A belt pulley turns at 518 rpm on top of a polishing head, at the height of the operator's head. Its front and sides need a cover that keeps fingers out and slurry off the belts.

Datum: the spindle's axis at the underside of the floor plate; y to the rear, z up, in mm.
- Pulley: 286 across, its top at z 227.
- Floor plate: 316 wide, its top at z 22.5, with M6 threads in its side faces at y -80 and 90, z 11.
- A lid, 2 thick, joins the top edge; its upper face is at z 235.
- Behind, fixed slide bars stand at y 137.5, from 146 outward on both sides. The head moves past them, and their screw heads reach in to x ±169.
- The cover comes off upward for a belt change, by one person.
- 60 a year; spray from all sides.

One strip of 2 mm DC01, laser cut and bent four times, wraps the front and both sides. Thin sheet keeps it light enough to lift off by hand, and it carries no load except a leaning hand.

It is 320 wide outside, so the inside closes on the 316 mm floor plate. The pulley's rim then has 15 mm to each side and 14 mm to the front wall, whose outer face is at y -159. The front corners are cut off at 45 degrees by 35 mm. The pulley is round and does not need them, and the operator does not meet a sharp corner.

The sides stop at y 132, which is 5.5 mm short of the slide bars. At x ±160 they pass the screw heads with 9 mm to spare. The height of 230 runs from z 3, overlapping the floor plate, to the lid. Four 6.6 mm holes low in the sides take the M6 screws that hold the cover.

The model, in build123d:

```python
"""Belt case. x and y count from the spindle's axis; z = 0 is at mid-height, 118 above the underside of the floor plate."""

from build123d import *

SIDES = (1, -1)
CLEAR = {4: 4.5, 5: 5.5, 6: 6.6, 8: 9, 10: 11, 12: 13.5, 16: 17.5, 20: 22}  # ISO 273 medium
CASE_W, CASE_FRONT, CASE_BACK, CASE_CORNER, CASE_T, CASE_LOW, CASE_TOP = 320, -159, 132, 35, 2, 3, 235
CASE_LINE = [(s * x, y) for s in (-1, 1) for x, y in [((CASE_W - CASE_T) / 2, CASE_BACK), ((CASE_W - CASE_T) / 2, CASE_FRONT + CASE_T / 2 + CASE_CORNER), ((CASE_W - CASE_T) / 2 - CASE_CORNER, CASE_FRONT + CASE_T / 2)][::-s]]
CASE_SCREW_Y = (-80, 90)
CASE_SCREW_Z = 11


def facing(points, way):
    """Places at the points, each with its z along way."""
    return [Location(Plane(origin=p, z_dir=way)) for p in points]


def drill(d, points, way, depth):
    """Plain holes into the face that looks along way."""
    with Locations(*facing(points, way)):
        Cylinder(d / 2, depth, align=(Align.CENTER, Align.CENTER, Align.MAX), mode=Mode.SUBTRACT)


def folded(plane, line, t):
    """The section of a sheet along a centre line, bent at an inner radius of one thickness."""
    with BuildSketch(plane, mode=Mode.PRIVATE) as section:
        with BuildLine():
            FilletPolyline(*line, radius=1.5 * t)
        trace(line_width=t)
    return section.sketch


CASE_H = CASE_TOP - CASE_T - CASE_LOW

with BuildPart() as case:
    extrude(folded(Plane.XY, CASE_LINE, CASE_T), amount=CASE_H / 2, both=True)
    for s in SIDES:
        drill(CLEAR[6], [(s * CASE_W / 2, y, CASE_SCREW_Z - CASE_LOW - CASE_H / 2) for y in CASE_SCREW_Y], (s, 0, 0), CASE_T)

result = case.part
```
